Behind a servo motor's housing, one piece carries the rear bearing, encoder and cable connector. 20,000 a year; wet, 105 °C. z = 0 is the housing joint, + forward, y up.

- Housing: bore 74, O-ring 1.5 cord; M4 bolts at ±36, ±22.2, heads at z = -4.5; dowel 2.5 at (-38.3, 12.5), 3 proud.
- Bearing: 32 outside, z = -13 to -23, sliding, with an O-ring round it; springs behind need 2.4.
- Encoder: seat z = -30.5, three M3 on radius 22.2 at 30, 150, 270°; tabs reach radius 25.5.
- Connector: 28 square foot at y = 43, z = -17; M3 at ±11.3; sealing ring 21 inside.
- Cover: face z = -43, bore 53, M3 at ±24.3, ±26.
- Earth screw M4 at (24.5, 0), z = -10.5.
- Motor's mounting screws: M6 in the front flange at ±33.6, ±33.6, driven from behind; R6 round each stays clear.
- Two encoder cables pass at y = 23.2, plugs first, the larger 8 x 3.9; leads must stay off the shaft. Winding resin ends at z = 5.9.
- Loads: 180 N radial, 150 N axial; 250 N lifting the connector, 32 mm off centre.

So many seats at different depths, 20,000 times a year, call for a die casting in A380. The fits are turned from both ends, and one slide forms the connector's pad and its lead opening.

A wall 3.5 mm thick splits the piece into a lead chamber in front and an encoder chamber behind. The bearing hub stands on this wall. It is about 4 mm thick round the seat and still 2.7 mm behind the O-ring groove. The hub runs on as a thin sleeve to z = 5, just short of the resin, so the leads cannot reach the shaft. A window of about 12 x 5 mm in the wall passes the encoder cables.

The lead opening is 19.5 mm, inside the connector's 21 mm sealing ring. Bosses give the encoder, cover and earth screws their thread depth without thickening the walls. The ears under the tie bolts are 4.5 mm thick. The outside leans in by at least 0.75° so that it leaves the die.

The model, in build123d:

```python
"""Rear shield. z = 0 is the housing joint; shield_at, rear_bearing_at and connector_at count from the motor's mounting face, 91.5 ahead of it."""

import functools
import math
from build123d import *

flange_side = 82
flange_t = 8
half = flange_side / 2
crown_half = 16
shoulder, side_shoulder = (26, 40), (40, 27)  # where the top and the side meet a corner recess
recess_root = (28.5, 28)  # the recess leaves R6 round the mounting hole in the motor's front flange, for an ISO 4762 M6 head on an ISO 7092 washer
band_half = 16.3
band_step = (1.5, 0.8)  # wide, deep: the band stands proud of the strips beside it
tie = (36, 22.2)
tie_hole = 4.5
housing_len = 83.5
stator_d = 74
lead_in = 0.5
rear_dowel = (-38.3, 12.5)
dowel_len = 8
dowel_in = 5
dowel_slip = 2.6
register_len = 5.5
register_play = 0.04
groove_w = 2
groove_depth = 1.2
groove_from = 1.5
stock = 0.4  # left on the castings where they are machined
rib_t = 3
shield_at = -flange_t - housing_len
shield_len = 43
shield_body = 40.4
ear_t = 4.5
ear_root = (27, 14)  # the ear's corner that lies inside the body
side_draft = 0.75  # die draft
band_rows = [(0, 41, band_half), (21.5, 40, 15.9), (shield_len, 37.9, 15.5)]  # depth, half width, half height
band_slope = 0.18
collar_top, collar_crown = 34, 90
pad_side, pad_root, pad_top = 28, 36, 43
connector_at = -108.5
foot_pitch = 22.6
lead_way, lead_way_from = 19.5, 30
shield_core_r, shield_core_end = 33.8, -37
wall_from, wall_to = -27, -30.5
chamber_d = 53
rear_hub_r, rear_hub_end = 20.1, -11.5
guard_radii, guard_end = (17.4, 19.3), 5  # the hub runs on to the stator as a sleeve, which keeps the leads off the shaft
rear_bearing = (12, 32, 10, 18.4)  # 6201
rear_bearing_at = -104.5
waves = 3
wave_t = 0.4
wave_fitted = 1.6
wave_high = wave_fitted + (waves - 1) * wave_t
wall_hole = 26
window = (12, 5, 23.2)  # long, wide, height above the axis: the encoder leads' way
corner_core = [(25.6, 29, 1.5), (23.8, 38.4, 2.5), (11.6, 38.4, 1.5)]
shield_rib_r, shield_rib_len, shield_rib_h = 27, 18, 21
encoder_boss_h, cover_boss_h, earth_rib_h = 7, 5.5, 14
earth = (24.5, 0)
earth_top, earth_face = -10.5, 8
cover_screws = (24.3, 26)
m3_pad, m3_cover, m3_encoder, m4_earth = (2.5, 7.4, 3, 6.4), (2.5, 9, 3, 7), (2.5, 8.2, 3, 7), (3.3, 10.5, 4, 8)
encoder_circle, encoder_angles = 22.2, (30, 150, 270)
UP = (Align.CENTER, Align.CENTER, Align.MIN)
DOWN = (Align.CENTER, Align.CENTER, Align.MAX)


def slope(degrees):
    return math.tan(math.radians(degrees))


def polar(radius, degrees):
    return radius * math.cos(math.radians(degrees)), radius * math.sin(math.radians(degrees))


def four(x, y):
    return [(x, y), (-x, y), (-x, -y), (x, -y)]


def outline(corners):
    """A face through corners (x, y) or (x, y, radius)."""
    with BuildSketch() as face:
        Polygon(*[c[:2] for c in corners], align=None)
        for radius in sorted({c[2] for c in corners if len(c) > 2 and c[2]}):
            wanted = [Vector(*c[:2]) for c in corners if c[2:] == (radius,)]
            fillet([v for v in face.vertices() if any((v.center() - w).length < 1e-5 for w in wanted)], radius)
    return face.sketch


def symmetric(quarter):
    """The corners of a whole outline from those of its first quadrant, which run from +x to +y."""
    upper = [*quarter, *[(-x, *rest) for x, *rest in reversed(quarter)]]
    return [*upper, *[(x, -y, *rest) for x, y, *rest in reversed(upper)]]


def turned(corners):
    """A solid of revolution about z through corners (r, z) or (r, z, radius)."""
    with BuildPart() as solid:
        with BuildSketch(Plane.XZ):
            add(outline(corners))
        revolve(axis=Axis.Z)
    return solid.part


def drilled(d, depth, thread=0, thread_depth=0):
    """The room of a blind hole from z = 0 downward with its 140 degree point; a thread or a reamed length at its own diameter."""
    mouth = [(thread / 2, 0), (thread / 2, -thread_depth), (d / 2, -thread_depth)] if thread else [(d / 2, 0)]
    return turned([(0, 0), *mouth, (d / 2, -depth), (0, -depth - d / 2 * slope(20))])


def cast_spigot(d, root, tip):
    """A spigot as cast, from root to tip along z: stock, draft and a fillet at its root."""
    r, inside = d / 2 + stock, root + math.copysign(1, root - tip)
    return turned([(0, inside), (r + 1, inside), (r + 1, root), (r + abs(tip - root) * slope(1.5), root, 0.7), (r, tip), (0, tip)])


def register_profile(bore, way):
    """(r, z) of a spigot from its root at z = 0 to its tip, with the O-ring's groove and a lead-in."""
    r, floor = (bore - register_play) / 2, bore / 2 - groove_depth
    steps = [(r, 0), (r, groove_from), (floor, groove_from), (floor, groove_from + groove_w), (r, groove_from + groove_w),
             (r, register_len - lead_in), (r - lead_in, register_len)]
    return [(x, way * z) for x, z in steps]


def flank(y, depth):
    """Half width of the slanted flank at height y, so deep behind the shield's joint face."""
    lean = (recess_root[0] - shoulder[0]) / (shoulder[1] - recess_root[1])
    return shoulder[0] + lean * (shoulder[1] - y) - depth * slope(side_draft)


def band_root(depth, wide, high):
    """Where the band's sloping top runs into the flank."""
    y = high + band_slope * (wide - flank(high, depth))
    return flank(y, depth), y


def shield_section(depth, wide, high):
    drop = depth * slope(side_draft)
    return outline(symmetric([(wide, high, 1.2), (*band_root(depth, wide, high), 1.2),
                              (flank(shoulder[1] - drop, depth), shoulder[1] - drop, 1.2), (crown_half, half - drop, 60)]))


def collar_cut(z):
    """What is missing above and below the crowned collar, behind z."""
    edge = collar_crown + 0.1
    ring = turned([(edge, z, 2), (edge + 20, z), (edge + 20, z - 12), (edge - 12 * slope(2), z - 12)])
    with BuildPart() as cut:
        with Locations((0, collar_top - collar_crown)):
            add(ring)
        with Locations((0, collar_top + 5, z)):
            Box(flange_side, 35, 30, mode=Mode.INTERSECT)
        mirror(about=Plane.XZ)
    return cut.part


@functools.cache
def shield_skin():
    rows = [(-stock, *band_rows[0][1:]), band_rows[1], (shield_len + stock, *band_rows[2][1:])]
    wide, deep = band_step
    with BuildPart() as skin:
        for depth, band_wide, band_high in rows:
            with BuildSketch(Plane.XY.offset(-depth)):
                add(shield_section(max(depth, 0), band_wide, band_high))
        loft()
        add(collar_cut(-shield_body), mode=Mode.SUBTRACT)
        steps = skin.faces().filter_by(Plane.XY).filter_by_position(Axis.Z, -shield_body - 0.01, -shield_body + 0.01)
        fillet([e for f in steps for e in f.edges() if abs(e.center().Y) > collar_top - 2.5 and e.geom_type != GeomType.CIRCLE], 1)
        # ears under the tie bolts
        with BuildPart() as ear:
            with BuildSketch(Plane.XY.offset(stock)):
                add(outline([ear_root, (half - deep, ear_root[1]), (half - deep, band_half + wide), (*side_shoulder, 1), (ear_root[0], recess_root[1] + 0.1)]))
            extrude(amount=-ear_t - stock, taper=1.5)
            fillet(ear.edges().group_by(Axis.Z)[0], 0.4)
            mirror(about=Plane.XZ)
            mirror(about=Plane.YZ)
        roots = skin.edges().filter_by_position(Axis.Z, -ear_t - 0.01, -ear_t + 0.01)
        fillet([e for e in roots if abs(e.center().X) < recess_root[0] + 2 and abs(e.center().Y) > tie[1]], 0.8)  # the ears blend into the flanks
    return skin.part


@functools.cache
def shield_front_core():
    """The room that the die's front half forms: lead chamber, bearing seat and corner corings."""
    tip, cup = register_len + stock, chamber_d / 2 + 2.8
    seat, floor = rear_bearing[1] / 2 - stock, rear_bearing_at - shield_at - rear_bearing[2] - wave_high + stock
    with BuildPart() as core:
        add(turned([(0, tip), (shield_core_r, tip), (shield_core_r - 1, shield_core_end, 1.2), (cup + 0.5, shield_core_end, 1.2), (cup, wall_from, 1.2),
                    (rear_hub_r, wall_from, 1.5), (guard_radii[1], guard_end, 0.6), (guard_radii[0], guard_end, 0.6),
                    (guard_radii[0] - 0.5, rear_hub_end, 0.5), (seat, rear_hub_end), (seat - 0.5, floor, 0.7),
                    (wall_hole / 2 - stock, floor), (wall_hole / 2 - stock - 0.3, wall_to - stock), (0, wall_to - stock)]))
        with BuildSketch(Plane.XY.offset(shield_core_end)):
            with PolarLocations(shield_rib_r, len(encoder_angles), encoder_angles[0]):
                Rectangle(shield_rib_len, rib_t + 0.8)
        extrude(amount=shield_rib_h, taper=2, mode=Mode.SUBTRACT)
        fillet(core.edges(Select.NEW), 0.8)
        with Locations(*[(*polar(encoder_circle, a), wall_from) for a in encoder_angles]):
            Cone(3.9, 3.5, encoder_boss_h, align=UP, mode=Mode.SUBTRACT)
        fillet(core.edges(Select.NEW), 0.5)
        with Locations(*[(x, y, shield_core_end) for x, y in four(*cover_screws)]):
            Cone(3.7, 3.5, cover_boss_h, align=UP, mode=Mode.SUBTRACT)
        with Locations((*earth, wall_from)):
            Cone(4.4, earth_face / 2 - 0.1, earth_top + stock - wall_from, align=UP, mode=Mode.SUBTRACT)
        with BuildSketch(Plane.XY.offset(wall_from)):
            with Locations((earth[0] - 3.5, 0)):
                Rectangle(7, 5.5)
        extrude(amount=earth_rib_h, taper=2, mode=Mode.SUBTRACT)
        with BuildSketch(Plane.XY.offset(wall_from + 2)):
            with Locations((0, window[2])):
                SlotOverall(window[0] + 0.4, window[1] + 0.4)
        extrude(amount=wall_to - stock - wall_from - 2, taper=4)
        with BuildPart() as corner:
            with BuildSketch(Plane.XY.offset(stock + 1)):
                add(outline(corner_core))
            extrude(amount=shield_core_end - stock - 1, dir=(0, 0, 1), taper=1.1)
            fillet(corner.edges().group_by(Axis.Z)[0], 0.6)
            mirror(about=Plane.XZ)
            mirror(about=Plane.YZ)
    return core.part


@functools.cache
def shield_casting():
    tip, pad_z = register_len + stock, connector_at - shield_at
    with BuildPart() as casting:
        add(shield_skin())
        add(cast_spigot(stator_d, stock, tip))
        with BuildSketch(Plane((0, pad_root, pad_z), z_dir=(0, 1, 0))):
            RectangleRounded(pad_side + 0.5, pad_side + 0.5, 3)
        extrude(amount=pad_top + stock - pad_root, taper=2)
        fillet(casting.edges(Select.NEW), 0.5)
        add(shield_front_core(), mode=Mode.SUBTRACT)
        add(turned([(0, wall_to - stock), (chamber_d / 2 - stock - 0.5, wall_to - stock, 0.7),
                    (chamber_d / 2 - stock, -shield_len - stock), (0, -shield_len - stock)]), mode=Mode.SUBTRACT)
        add(shield_slide_core(), mode=Mode.SUBTRACT)
    return casting.part


def shield_slide_core():
    """What the die's slide cores in the connector's pad: the leads' way, and a lead for each screw."""
    top = pad_top + stock
    with BuildPart() as core:
        with Locations(Location((0, lead_way_from, connector_at - shield_at), (-90, 0, 0))):
            Cone(lead_way / 2 - 0.6, lead_way / 2, top - lead_way_from, align=UP)
        with Locations(*[Location((x, top, z), (-90, 0, 0)) for x, z in foot_holes()]):
            Cone(m3_pad[0] / 2 - 0.25, m3_pad[0] / 2, 6.5, align=DOWN)
    return core.part


def shield_bore():
    """(r, z) of the rear bearing's seat, from the hub's end inward."""
    r, floor = rear_bearing[1] / 2 + 0.01, rear_bearing_at - shield_at - rear_bearing[2] - wave_high
    return [(r + lead_in, rear_hub_end), (r, rear_hub_end - lead_in), (r, floor), (wall_hole / 2, floor), (wall_hole / 2, wall_to)]


def creep_groove():
    """Floor radius, from and to of the O-ring's groove in the rear bearing's seat."""
    middle = rear_bearing_at - shield_at - rear_bearing[2] / 2
    return rear_bearing[1] / 2 + groove_depth, middle + groove_w / 2, middle - groove_w / 2


def foot_holes():
    """(x, z) of the connector's screws on the pad."""
    return [(x, connector_at - shield_at + z) for x, z in four(foot_pitch / 2, foot_pitch / 2)]


far = flange_side
with BuildPart() as shield:
    add(shield_casting())
    # joint face, spigot and bearing seat
    add(turned([(far, 0), *register_profile(stator_d, 1), (0, register_len), (0, 10), (far, 10)]), mode=Mode.SUBTRACT)
    add(turned([(0, rear_hub_end), *shield_bore(), (0, wall_to)]), mode=Mode.SUBTRACT)
    floor, start, stop = creep_groove()
    add(turned([(0, start), (floor, start), (floor, stop), (0, stop)]), mode=Mode.SUBTRACT)
    # cover face and encoder seat
    r = chamber_d / 2
    add(turned([(0, wall_to), (r, wall_to), (r, lead_in - shield_len), (r + lead_in, -shield_len), (far, -shield_len), (far, -50), (0, -50)]), mode=Mode.SUBTRACT)
    with Locations((0, pad_top, connector_at - shield_at)):
        Box(40, 2, 40, align=(Align.CENTER, Align.MIN, Align.CENTER), mode=Mode.SUBTRACT)
    with Locations(*[(x, y, -ear_t / 2) for x, y in four(*tie)]):
        Cylinder(tie_hole / 2, ear_t + 1, mode=Mode.SUBTRACT)
    with Locations(rear_dowel):
        add(drilled(dowel_slip, dowel_len - dowel_in + 1), mode=Mode.SUBTRACT)
    with Locations((*earth, earth_top)):
        Cylinder(earth_face / 2, 2, align=UP, mode=Mode.SUBTRACT)
        add(drilled(*m4_earth), mode=Mode.SUBTRACT)
    with Locations(*[Location((x, pad_top, z), (-90, 0, 0)) for x, z in foot_holes()]):
        add(drilled(*m3_pad), mode=Mode.SUBTRACT)
    with Locations(*[Location((x, y, -shield_len), (180, 0, 0)) for x, y in four(*cover_screws)]):
        add(drilled(*m3_cover), mode=Mode.SUBTRACT)
    with Locations(*[Location((*polar(encoder_circle, a), wall_to), (180, 0, 0)) for a in encoder_angles]):
        add(drilled(*m3_encoder), mode=Mode.SUBTRACT)

result = shield.part
```
